The forehead rest of a handheld microscope needs a body that guides its sprung piston. Lengths run forward from the axis of the M3 thumbscrew that holds it down.

- It sits on a 0.5 mm washer on the microscope. Two 2.5 mm dowels, 5 mm in front of and behind the screw, reach 2.5 mm into it and must fix its direction.
- The piston is 5 mm across and 20.5 mm long, with an 8.5 mm tail behind, inside a spring of 4.8 mm. It needs 16 mm of travel: the tail stops at the rear, a bush at the front.
- The bush has an M8 x 0.75 thread, 5 mm long, and an 11.5 mm shoulder.
- An M3 thumbscrew from above must clamp the piston anywhere in its travel.

The forehead pushes rearward along the axis with 20 N. Users take the rest off for packing. Output: 1,000 a year.

It is turned from 11.5 mm aluminium, the bush's own diameter, and anodised. The rear is solid up to 9 mm in front of the screw, where the dowels and the 3.2 mm screw hole need metal.

From there a 5.1 mm bore runs forward. Tail, piston and travel add up to 8.5 + 20.5 + 16 = 45 mm, and the bush's thread adds 5 mm, so the tube ends 59 mm in front of the screw.

The piston's body always covers one stretch of 4.5 mm. The clamp's M3 thread stands over it, 35.5 mm forward, in a wall of 3.2 mm.

The front dowel has a close 2.53 mm hole and takes the 20 N. The rear one has a slot of the same width, 0.6 mm longer, so both fit closely without fighting over their spacing. Hole and slot are cut in one set-up.

CAD program (CadQuery, mm):

```python
"""Rest tube. z runs forward from its rear end, 7.5 mm behind the axis of the screw that holds it down; y is up."""

import cadquery as cq

PIN_FIT = 2.53
REST_R = 5.75
REST_L = 66.5
BUSH_THREAD_L = 5
MOUNT_AT, MOUNT_PINS, CLAMP_AT = 7.5, (2.5, 12.5), 43
REST_BORE = 5.1
REST_FLOOR = 16.5
PIN_DEPTH = 3


def tapped(d, depth, pitch):
    """A blind thread, and the core hole that runs two pitches further."""
    core, end = (d - pitch) / 2, depth + 2 * pitch
    return (
        cq.Workplane("XZ")
        .polyline([(0, 1), (d / 2, 1), (d / 2, -depth), (core, -depth), (core, -end), (0, -end - 0.6 * core)])
        .close()
        .revolve(360, (0, 0, 0), (0, 1, 0))
    )


def pin_plane(z):
    """The floor of a pin hole, facing outward."""
    return cq.Workplane("XZ", origin=(0, PIN_DEPTH - REST_R, z))


def rest_pin_slot():
    """The rear pin stands in a slot, so that both pins can fit closely."""
    return pin_plane(MOUNT_PINS[0]).slot2D(0.6 + PIN_FIT, PIN_FIT, 90).extrude(REST_R)


tube = (
    cq.Workplane("XY")
    .circle(REST_R)
    .extrude(REST_L)
    .faces("<Z").edges().fillet(1)
    .faces(">Z").edges().chamfer(0.2)
    .faces(">Z").workplane(origin=(0, 0, REST_L))
    .hole(REST_BORE, REST_L - REST_FLOOR)
)
tube = tube.cut(tapped(8, BUSH_THREAD_L + 1.2, 0.75).translate((0, 0, REST_L)))

rest_hole = cq.Workplane("XZ", origin=(0, 0, MOUNT_AT)).circle(3.2 / 2).extrude(2 * REST_R, both=True)
clamp_hole = cq.Workplane("XZ", origin=(0, 0, CLAMP_AT)).circle(3 / 2).extrude(-2 * REST_R)
pin_hole = pin_plane(MOUNT_PINS[1]).circle(PIN_FIT / 2).extrude(REST_R)

result = tube.cut(rest_hole).cut(clamp_hole).cut(rest_pin_slot()).cut(pin_hole)
```
